Closes the rod end of a 130 mm air cylinder that shuts a welding gun. Positions are from the rod axis, x to the right, y backward.

- Barrel: 139 mm outside, with a mouth of 132 mm, 3 mm deep. Seal: O-ring 133 × 2 against its end face.
- Four M10 tie bolts from the far end, at x ±56, y ±56, enter by 15 mm and are drawn to 8 kN each.
- Outer side: a flat plate, held by four M8 screws at x ±36, y ±20, which enter by 13 mm. Two 6 mm dowels stand out of it at x ±38, y 0.
- The cylinder's 8 kN thrust passes from the tie bolts to the M8 screws.
- Rod: 35 mm, guided elsewhere. Its seal, 35 × 45 × 7 mm, goes in from the outer side.
- Return air: a G1/4 fitting on the rear side.
- Up to 6 bar; 300 a year.

All the thrust crosses this piece, from bolts near the corners to screws near the middle, so it is a solid aluminium block milled 140 mm square. At 22.2 mm thick it leaves 4.5 mm of metal on each side of the G1/4 thread in its edge, less where the barrel seal's groove crosses over the thread: 3.0 mm. An 8 mm hole joins that port to the cylinder at y 48.

A spigot of 131.9 × 3 mm centres the barrel. The groove round it is 1.5 mm deep, which squeezes the 2 mm ring by a quarter.

The tie bolts' threads go right through, and the M8 threads are 16 mm deep. The screws enter by 15 and 13 mm, about 1.5 times their diameter, which suits aluminium.

The rod's bore is 35.4 mm, so the rod never rubs on the aluminium. The seal sits in a recess 7.5 mm deep. One dowel enters a round hole and the other a slot, which sets the angle without forcing the spacing.

The part in CadQuery (millimetres):

```python
"""Cylinder head, drawn turned over about Y: the spigot is up, and x runs to the left. The barrel's end face lies at z = 0."""

from math import radians, tan
import cadquery as cq

T7_8 = 22.225
SLIP, DOWEL_SLOT = 0.02, 1  # play of a dowel across its slot, and along it
CAP_SIDE = 140
CAP_CORNER = 14
SPIGOT = 3
GROOVE_D = 137.1
GROOVE_DEPTH = 1.5
MOUTH_D = 132
TIE = CAP_SIDE / 2 - CAP_CORNER
NOSE_BOLT = (36, 20)
NOSE_DOWEL_X = (-38, 38)  # in a hole, in a slot, with x to the right as fitted
ROD_D = 35
M8 = (8, 6.8)  # thread, core drill
M10 = 10
G1_4 = (13.157, 11.8)
POINT, LEAD_IN = tan(radians(31)), 0.5


def turn(*corners):
    """Revolves a half section of (radius, z) corners about Z."""
    return cq.Workplane("XZ").polyline([(0, 0), *corners]).close().revolve(360, (0, 0), (0, 1))


def bored(d, depth):
    """A flat-ended bore with a lead-in, entered at the origin along +Z."""
    r = d / 2
    return turn((r + LEAD_IN, 0), (r, LEAD_IN), (r, depth), (0, depth))


def cored(mouth, d, depth, core, core_depth):
    """A tapped or reamed hole with its core drill's pointed end, entered at the origin along +Z."""
    return turn(
        *mouth,
        (d / 2, depth),
        (core / 2, depth),
        (core / 2, core_depth),
        (0, core_depth + POINT * core / 2),
    )


r = (MOUTH_D - 0.1) / 2
spigot = cq.Workplane("XY").circle(r).extrude(SPIGOT).faces(">Z").chamfer(LEAD_IN)
groove = cq.Workplane("XY").circle(GROOVE_D / 2).circle(r).extrude(-GROOVE_DEPTH)

head = (
    cq.Workplane("XY")
    .rect(CAP_SIDE, CAP_SIDE)
    .extrude(-T7_8)
    .edges("|Z")
    .fillet(CAP_CORNER)
    .union(spigot)
    .cut(groove)
)

# rod and its seal
rod = bored(ROD_D + 0.4, T7_8 + SPIGOT + 0.5).rotate((0, 0, 0), (1, 0, 0), 180)
head = head.cut(rod.translate((0, 0, SPIGOT)))
head = head.cut(bored(ROD_D + 10, 7.5).translate((0, 0, -T7_8)))

# ties
ties = (
    cq.Workplane("XY")
    .rarray(2 * TIE, 2 * TIE, 2, 2)
    .circle(M10 / 2)
    .extrude(-T7_8 - 0.5)
)
head = head.cut(ties)

# screws
screw = cored([(M8[0] / 2, 0)], M8[0], 16, M8[1], 19.1)
for i in (-1, 1):
    for j in (-1, 1):
        head = head.cut(screw.translate((i * NOSE_BOLT[0], j * NOSE_BOLT[1], -T7_8)))

# dowel
dowel = cored([(3 + LEAD_IN, 0), (3, LEAD_IN)], 6, 10, 5.8, 11)
head = head.cut(dowel.translate((-NOSE_DOWEL_X[0], 0, -T7_8)))

# Takes the second dowel of the pair: it sets the angle, and leaves the dowels' distance free.
slot_d = 6 + SLIP
mouth_d = slot_d + 2 * LEAD_IN
slot_plane = cq.Workplane("XY", origin=(-NOSE_DOWEL_X[1], 0, -T7_8))
head = head.cut(slot_plane.slot2D(DOWEL_SLOT + slot_d, slot_d).extrude(10))
head = head.cut(slot_plane.slot2D(DOWEL_SLOT + mouth_d, mouth_d).extrude(LEAD_IN, taper=45))

# port and airway
port = cored([(G1_4[0] / 2, 0)], G1_4[0], 10, G1_4[1], 22).rotate((0, 0, 0), (1, 0, 0), 90)
head = head.cut(port.translate((0, CAP_SIDE / 2, -T7_8 / 2)))

depth = SPIGOT + T7_8 / 2
airway = turn((4, 0), (4, depth), (0, depth + POINT * 4)).rotate((0, 0, 0), (1, 0, 0), 180)
head = head.cut(airway.translate((0, 48, SPIGOT)))

result = head
```
